It carries one wheel of a 0.5 kg robot car and takes the last 2:1 step of the gearing. Measured along the axis from the housing's joint, the wheel's side positive, in mm:

- Plain bearings in ABS, bore 5.55: from 7.85 to 10.4, and from -6.9 to -9.4.
- A loose gear, bore 5.55, runs on the shaft from -1.3 to 4.95.
- The driving gear has 15 teeth, module 0.5, 20°, reaches from 4.7 to 7.7, and lies on an axis 11.25 away. It is nylon, with a profile shift of +0.4 module, 8.95 across its tips and 6.5 across its roots.
- The wheel's socket, from 11.0 to 18.5, takes the schools' standard shaft: 5.4 round with two flats 3.5 across. The socket is 0.04 smaller both ways, a press fit. A 2.2 x 6 thread-forming screw locks the wheel from outside, through a 1.5 floor.
- Wheel load: 1.6 N at 29.3. Torque: 0.13 N m with the wheel held.
- 200 rpm, greased. 10,000 a year.

A steel shaft would need a gear fixed to it and a tapped end. The load doesn't ask for steel: where the flats begin, at 10.5, bending is 1.6 x 18.8 = 30 N mm, or about 3 MPa. With the wheel held, 130 N mm of torque adds about 9 MPa of shear there. Together they equal about 16 MPa of tension, and acetal yields at about 65. So shaft and gear are one acetal moulding, 37 mm long.

The gear has 30 teeth and lies between 5.1 and 7.7, which leaves 0.15 mm to the bearing's face on one side and to the loose gear on the other. Held still, its teeth bear 130 / 7.5 = 17 N, so 0.35 mm radii round their roots.

The round part is 5.4 mm across and covers both bearings. Both ends have flats 8 mm long; the wheel uses one. Split jaws in the mould form the ends, so journals and flats have no draft. A bore runs right through, 1.75 mm at the ends and narrower in the middle, and the wheel's screw cuts its thread there.

CAD program (CadQuery, mm):

```python
"""Output shaft."""

import math
import cadquery as cq

DRAFT = 0.6
PILOT_D = 1.75
LEAD_IN = 0.3
SHAFT_D, SHAFT_FLATS, SHAFT_L, FLAT_L = 5.4, 3.5, 37, 8  # TT two-flat shaft
MODULE, PRESSURE, BACKLASH = 0.5, 20, 0.1
WHEEL_TEETH = 30
WHEEL_FORM = (-0.4, 1.2, 1.25, 0.7, 1)
OUTPUT_Z = 5.1
GEAR_TOP = 7.7


def polar(r, angle):
    return r * math.cos(angle), r * math.sin(angle)


def lean(height):
    return height * math.tan(math.radians(DRAFT))


def two_flats(d, across, length):
    """A round bar with a flat on each side of y."""
    bar = cq.Workplane("XY").circle(d / 2).extrude(length / 2, both=True)
    return bar.intersect(cq.Workplane("XY").box(d, across, length))


def involute(angle):
    return math.tan(angle) - angle


def half_tooth(teeth, form, r):
    """Half the angle that a tooth spans at radius r."""
    alpha, pitch_r, (shift, *_, share) = math.radians(PRESSURE), MODULE * teeth / 2, form
    thickness = MODULE * (math.pi / 2 + 2 * shift * math.tan(alpha)) - share * BACKLASH
    return thickness / (2 * pitch_r) + involute(alpha) - involute(math.acos(min(pitch_r * math.cos(alpha) / r, 1)))


def spur(teeth, form, z, height):
    """An involute wheel with one tooth on +x."""
    pitch_r, (shift, addendum, dedendum, rounding, _) = MODULE * teeth / 2, form
    root, tip = pitch_r + MODULE * (shift - dedendum), pitch_r + MODULE * (shift + addendum)
    foot = max(root - 0.05, pitch_r * math.cos(math.radians(PRESSURE)))
    middle = (foot + tip) / 2
    at_foot, at_middle, at_tip = [half_tooth(teeth, form, r) for r in (foot, middle, tip)]

    # The root fillet runs from the root circle to the radial side of the tooth
    fillet_r = MODULE * rounding
    at_root = at_foot + math.asin(fillet_r / (root + fillet_r))
    fillet_top = math.sqrt((root + fillet_r) ** 2 - fillet_r**2)

    step = 2 * math.pi / teeth
    wheel = cq.Workplane("XY", origin=(0, 0, z)).moveTo(*polar(root, -at_root))
    for i in range(teeth):
        a = i * step
        wheel = (
            wheel.radiusArc(polar(fillet_top, a - at_foot), fillet_r)
            .lineTo(*polar(foot, a - at_foot))
            .threePointArc(polar(middle, a - at_middle), polar(tip, a - at_tip))
            .lineTo(*polar(tip, a + at_tip))
            .threePointArc(polar(middle, a + at_middle), polar(foot, a + at_foot))
            .lineTo(*polar(fillet_top, a + at_foot))
            .radiusArc(polar(root, a + at_root), fillet_r)
            .threePointArc(polar(root, a + step / 2), polar(root, a + step - at_root))
        )
    return wheel.close().extrude(height)


shaft = (
    cq.Workplane("XY")
    .circle(SHAFT_D / 2)
    .extrude(SHAFT_L / 2 - FLAT_L, both=True)
    .union(two_flats(SHAFT_D, SHAFT_FLATS, SHAFT_L))
    .faces("<Z or >Z")
    .edges()
    .chamfer(LEAD_IN)
    .union(spur(WHEEL_TEETH, WHEEL_FORM, OUTPUT_Z, GEAR_TOP - OUTPUT_Z))
)

pilots = (
    cq.Workplane("XZ")
    .polyline([
        (0, -SHAFT_L / 2),
        (PILOT_D / 2, -SHAFT_L / 2),
        (PILOT_D / 2 - lean(SHAFT_L / 2), 0),
        (PILOT_D / 2, SHAFT_L / 2),
        (0, SHAFT_L / 2),
    ])
    .close()
    .revolve(360, (0, 0, 0), (0, 1, 0))
)

result = shaft.cut(pilots)
```
